We need the right-hand outer shell of a survey drone's pod, 40 a year. Datum: x = 0 on the centre plane, right negative; y aft from the wing's leading edge; z up from the ground.

- It meets its opposite half at x = 0.
- Inside: a battery 110 wide, y −217 to −27, z 252 to 327; a board 112 wide, y 8 to 92, z 334. Frames, 4 thick, start at y −300, −4, 94, 160 and 230.
- The wing's flat underside is at z 382 from y 40 to 270, and ahead of it the round nose rises to z 392.6 at y 0; a tail cowl 69 across, on an axis at z 360, starts at y 287.
- Openings: hatch, y −311 to −13 above z 334; lens port, 50, at y 48; heat sink 54 long on a plane through y 196, z 271, rising aft at 36°; switch, 6, at y −32, z 303; probe spigot, 14, at x −21, y −268.
- Leg pillars, 9: x −19 and −42 at y −168 and −150; x −9 at y 105 and 118.
- Stay above z 218 and within 170 of the centre.

Air pressure reaches 0.6 kPa, in sun, from −10 to 40 °C.

The shell is large, smooth and lightly loaded, since the frames bring in the heavy forces. Forty a year suits thermoforming, and ASA stands sunlight.

Splitting the pod on its centre plane lets each half leave a hollow tool sideways. For that, crown and keel lean 2°. The wall is 1.5 mm at crown and keel and about 1.4 on the flank, the deepest part of the draw. The half width reaches 75.5 mm, which clears the 110 mm battery and the 112 mm board.

A router then cuts the hatch opening, the wing's saddle and a 68 mm flat across the rising belly for the heat sink. The saddle follows the wing's nose and underside 1 mm away, so the shell never carries the wing.

The pillar holes are 9.5 mm, the port 50, the switch hole 6.2 and the probe's hole 14.5. The edge stops 0.08 mm short of the centre plane, for half the bond line.

The model, in CadQuery:

```python
"""Right pod half."""

import math
import cadquery as cq

BOND = 0.08
WING_UNDER, INCIDENCE = 382, 2
ROOT_CHORD = 270
FLAT_FROM = 0.15
EDGE = 1.2
POD = [(-395, 1.5, 283.5, 286.5, 285, 2, 2), (-385, 13, 276, 295, 285, 2.3, 2.1), (-365, 30.5, 263, 311, 286, 2.9, 2.3), (-345, 44.5, 252, 325, 288, 3.4, 2.5),
       (-324, 55.5, 243, 337, 290, 3.8, 2.7), (-303, 62.5, 236, 346, 292, 4, 2.9), (-260, 70, 228, 360, 296, 3.8, 3.1), (-190, 73, 222, 373, 299, 3.5, 3.2),
       (-100, 75, 221, 382, 301, 3.4, 3.2), (-10, 75.5, 221, 388, 303, 3.4, 3.2), (50, 71, 221, 399, 306, 3.6, 3.2), (110, 65, 223, 403, 312, 3.7, 3.2),
       (160, 56, 238, 403, 323, 3.7, 3.1), (222, 45, 283, 398, 344, 3.6, 2.8), (262, 36, 314, 385, 356, 3, 2.3), (285, 31.5, 327, 375, 358, 2.5, 2.1), (310, 28, 335, 368, 359, 2.3, 2)]
POD_RINGS, POD_DRAFT = 64, 2
POD_END = 298
POD_WALL = 1.5
FLANK_THINNING = 0.12
HATCH_Y = (-311, -13)
HATCH_Z = 334
HATCH_R = 12
SADDLE_GAP = 1
SADDLE_RUN_OUT = (8, 6)
LENS_Y = 48
PORT_D = 50
SWITCH_AT, PITOT_AT = (-32, 303), (-21, -268)
PITOT_SPIGOT = 14
COOLER_AT, COOLER_SLOPE, COOLER_CUT = (196, 271), 36, 68  # the heat sink's seat in the rising belly
FRONT_LEG_Y = -159
LEG_SCREWS, STRUT_SCREWS = [(x, y) for x in (-19, -42) for y in (-9, 9)], [(-9, 105), (-9, 118)]  # the leg pillars; the first four count from FRONT_LEG_Y
PILLAR_D = 9
NOSE_H = ROOT_CHORD * math.sin(math.radians(INCIDENCE)) + EDGE


def sin(a):
    return math.sin(math.radians(a))


def cos(a):
    return math.cos(math.radians(a))


def tan(a):
    return math.tan(math.radians(a))


def belly(s, chord):
    """The underside: a round nose that runs into a flat."""
    return -(EDGE + chord * (1 - s) * tan(INCIDENCE)) * math.sqrt(1 - (1 - min(s / FLAT_FROM, 1)) ** 2)


def level(y, z):
    return y * cos(INCIDENCE) + z * sin(INCIDENCE), NOSE_H - y * sin(INCIDENCE) + z * cos(INCIDENCE)


def pod_row(y):
    """The row at y, on curves that pass through the given rows and never overshoot them."""
    k = min(max(sum(row[0] <= y for row in POD) - 1, 0), len(POD) - 2)
    rate = lambda j, i: (POD[j + 1][i] - POD[j][i]) / (POD[j + 1][0] - POD[j][0])

    def slope(j, i):
        p, q = rate(max(j - 1, 0), i), rate(min(j, len(POD) - 2), i)
        return 2 * p * q / (p + q) if p * q > 0 else 0

    step = POD[k + 1][0] - POD[k][0]
    t = (y - POD[k][0]) / step
    return [(1 + 2 * t) * (1 - t) ** 2 * POD[k][i] + t * (1 - t) ** 2 * step * slope(k, i) + t * t * (3 - 2 * t) * POD[k + 1][i] + t * t * (t - 1) * step * slope(k + 1, i) for i in range(1, 7)]


def pod_point(y, angle):
    half, keel, crown, widest, above, below = pod_row(y)
    high, power = (crown - widest, above) if sin(angle) > 0 else (widest - keel, below)
    reach = (abs(cos(angle)) ** power + abs(sin(angle)) ** power) ** (-1 / power)
    x = half * reach * cos(angle)
    return cq.Vector(x, y, widest + (high - abs(x) * tan(POD_DRAFT)) * reach * sin(angle))


def pod_ring(y, inset=0.0):
    """Points round the pod at y, from the keel, inset square to the skin."""
    points = []
    for angle in range(-90, 270, 10):
        here, round_it = pod_point(y, angle), pod_point(y, angle + 0.5) - pod_point(y, angle - 0.5)
        out = cq.Vector(round_it.z, 0, -round_it.x).normalized()
        flare = (pod_point(y + 2, angle) - pod_point(y - 2, angle)).dot(out) / 4
        points.append(here - out * ((inset - FLANK_THINNING * cos(angle) ** 2 * (inset == POD_WALL)) * math.hypot(1, flare)))
    return points


def ring_wire(points):
    across = cq.Vector((points[1] - points[-1]).x / 2, 0, 0)
    return cq.Wire.assembleEdges([cq.Edge.makeSpline(points + points[:1], tangents=[across, across], parameters=list(range(len(points) + 1)), scale=False)])


def pod_stations():
    """Places at even steps along the skin, so that the loft runs fair."""
    ys, angles = range(POD[0][0], POD[-1][0] + 1, 3), range(-75, 90, 30)
    run = [0]
    for a, b in zip(ys, ys[1:]):
        run.append(run[-1] + sum((pod_point(b, angle) - pod_point(a, angle)).Length for angle in angles))
    stations = []
    for k in range(POD_RINGS):
        s = run[-1] * k / POD_RINGS
        i = sum(r <= s for r in run) - 1
        stations.append(ys[i] + 3 * (s - run[i]) / (run[i + 1] - run[i]))
    return stations + [ys[-1]]


def pod_body(inset=0.0):
    """The pod, inset."""
    tip, *ys = pod_stations()
    return cq.Solid.makeLoft([ring_wire(pod_ring(y, inset)) for y in [tip + 1.6 * inset, *ys]])


def skin_z(x, y):
    """The height of the pod's underside."""
    half, keel, crown, widest, above, below = pod_row(y)
    return widest + (keel + abs(x) * tan(POD_DRAFT) - widest) * (1 - abs(x / half) ** below) ** (1 / below)


LEG_HOLES = [(x, FRONT_LEG_Y + y) for x, y in LEG_SCREWS] + STRUT_SCREWS
SADDLE_Z = WING_UNDER - SADDLE_GAP


def hatch_opening():
    return (
        cq.Workplane("YZ")
        .center(sum(HATCH_Y) / 2, HATCH_Z + 50)
        .rect(HATCH_Y[1] - HATCH_Y[0], 100)
        .extrude(90)
        .edges("|X")
        .fillet(HATCH_R)
    )


def cooler_cut():
    return (
        cq.Workplane("YZ")
        .transformed(offset=(*COOLER_AT, 0), rotate=(0, 0, COOLER_SLOPE))
        .center(0, -20)
        .rect(COOLER_CUT, 40)
        .extrude(90)
        .edges("|X")
        .fillet(6.5)
    )


def saddle_cut():
    fractions = [FLAT_FROM * (k / 8) ** 2 for k in range(2, 9)]
    nose = [(y, SADDLE_Z + h) for y, h in (level(s * ROOT_CHORD, belly(s, ROOT_CHORD)) for s in fractions)]
    lead, end, top = (nose[0][0] - SADDLE_RUN_OUT[0], nose[0][1] + SADDLE_RUN_OUT[1]), POD_END + 30, SADDLE_Z + 50
    return (
        cq.Workplane("YZ")
        .moveTo(*lead)
        .lineTo(*nose[0])
        .spline(nose[1:], parameters=list(range(len(nose))), includeCurrent=True)
        .lineTo(end, SADDLE_Z)
        .lineTo(end, top)
        .lineTo(lead[0], top)
        .close()
        .extrude(90)
    )


def pod_half():
    block = cq.Workplane(origin=(BOND, -400, 200)).box(90 - BOND, POD_END + 400, 220, centered=False)
    return (
        cq.Workplane(obj=pod_body())
        .intersect(block)
        .cut(pod_body(POD_WALL))
        .cut(hatch_opening())
        .cut(cooler_cut())
        .cut(saddle_cut())
    )


shell = pod_half().mirror("YZ")

# (x, y, diameter) of each hole drilled from below
holes = [(x, y, PILLAR_D + 0.5) for x, y in LEG_HOLES]
holes += [(0, LENS_Y, PORT_D), (*PITOT_AT, PITOT_SPIGOT + 0.5)]
for x, y, d in holes:
    shell = shell.cut(cq.Workplane(origin=(x, y, skin_z(x, y) - 4)).circle(d / 2).extrude(11))

# the switch's hole in the flank
switch_x = -pod_row(SWITCH_AT[0])[0]
shell = shell.cut(cq.Workplane("YZ", origin=(switch_x - 4, *SWITCH_AT)).circle(6.2 / 2).extrude(11))

result = shell
```
